A sprung arm guides the tape from the spool to the head of our pipetting robot. Please design the fixed shaft that it swings on.

The shaft spans two upright plates whose inner faces are 111 mm apart. Each plate is 7.94 mm thick and has a 4.5 mm hole on the shaft's axis, for an M4 screw from outside. The shaft should also hold the plates at that distance.

Measured from the middle, the arm's hub reaches 18 mm each way and has an 8.02 mm bore. A side link with an 8.5 mm hole follows on each side, and the links' outer faces are at 24.35 mm. Keep the arm central within 0.3 mm either way; nothing else does.

The arm swings 10°, only when someone threads tape. Its spring then pushes on the middle of the hub with up to 27 N. The shaft runs without grease and may meet 70 % ethanol. Quantity: 150 a year.

Ground 5/16 inch bar, 7.938 mm, runs in the 8.02 mm bore with 0.08 mm of clearance. Its surface is the bearing as bought, so only the ends and two grooves need the lathe. Stainless 303 machines easily and stands ethanol without a coating.

The bar is faced to 111 mm, so that the plates clamp against its ends and are held apart by it. Each end has an M4 thread 9.2 mm deep. A 16 mm screw through the 7.94 mm plate uses 8 mm of it, two diameters.

Two grooves, 6 mm in diameter and 0.75 mm wide, take retaining clips. They start 24.55 mm from the middle, 0.2 mm outside the links, which keeps the arm central and still free. The clips also let the arm be built up on its shaft before it goes between the plates.

The grooves are the weakest sections. With 27 N in the middle, 13.5 N x 31 mm = 420 N mm there, or 20 MPa, so the bar's size comes from the bore and not from strength.

CAD program (build123d, mm):

```python
"""Arm shaft."""

from build123d import *

BOTH, CUT = (-1, 1), Mode.SUBTRACT
PLATE = 7.94
PITCH = {2: 0.4, 2.5: 0.45, 3: 0.5, 4: 0.7, 5: 0.8}
COLUMN_Y = 55.5
ARM_T = 6.35
ARM_Y = 18
ARM_SHAFT_D = 7.938
ARM_OUT = ARM_Y + ARM_T


def seat(point, way, x_dir=None):
    """A place at point whose z axis points along way."""
    return Location(Plane(point, x_dir=x_dir, z_dir=way))


ORIGIN = Location()


def outline(corners, mode=Mode.ADD):
    """A polygon of (u, v) or (u, v, corner radius)."""
    face = Face(Wire.make_polygon([c[:2] for c in corners]))
    for u, v, radius in (c for c in corners if c[2:] and c[2]):
        face = face.fillet_2d(radius, [face.vertices().sort_by_distance((u, v, 0))[0]])
    add(face, mode=mode)


def span(u0, u1, v0, v1, radius=0, mode=Mode.ADD):
    outline([(u0, v0, radius), (u1, v0, radius), (u1, v1, radius), (u0, v1, radius)], mode)


def rod(d, z0, z1, places=(ORIGIN,), mode=Mode.ADD):
    with Locations(*[p * Pos(0, 0, (z0 + z1) / 2) for p in places]):
        Cylinder(d / 2, abs(z1 - z0), mode=mode)


def bore(d, z0, z1, places=(ORIGIN,)):
    rod(d, z0, z1, places, CUT)


def thread(d, z0, tip, places):
    """A blind thread for a screw that reaches down to tip, with room for the tap."""
    bore(d, z0, tip - 1.6 * PITCH[d], places)
    bore(d - PITCH[d], z0, tip - 3.2 * PITCH[d], places)


with BuildPart() as p:
    with BuildSketch(Plane.XZ):
        span(0, ARM_SHAFT_D / 2, -COLUMN_Y, COLUMN_Y)
        for s in BOTH:
            span(3, 5, s * (ARM_OUT + 0.2), s * (ARM_OUT + 0.95), mode=CUT)  # DIN 6799 grooves
    revolve(axis=Axis.Z)
    thread(4, 0, PLATE - 16, [seat((0, 0, s * COLUMN_Y), (0, 0, s)) for s in BOTH])

result = p.part
```
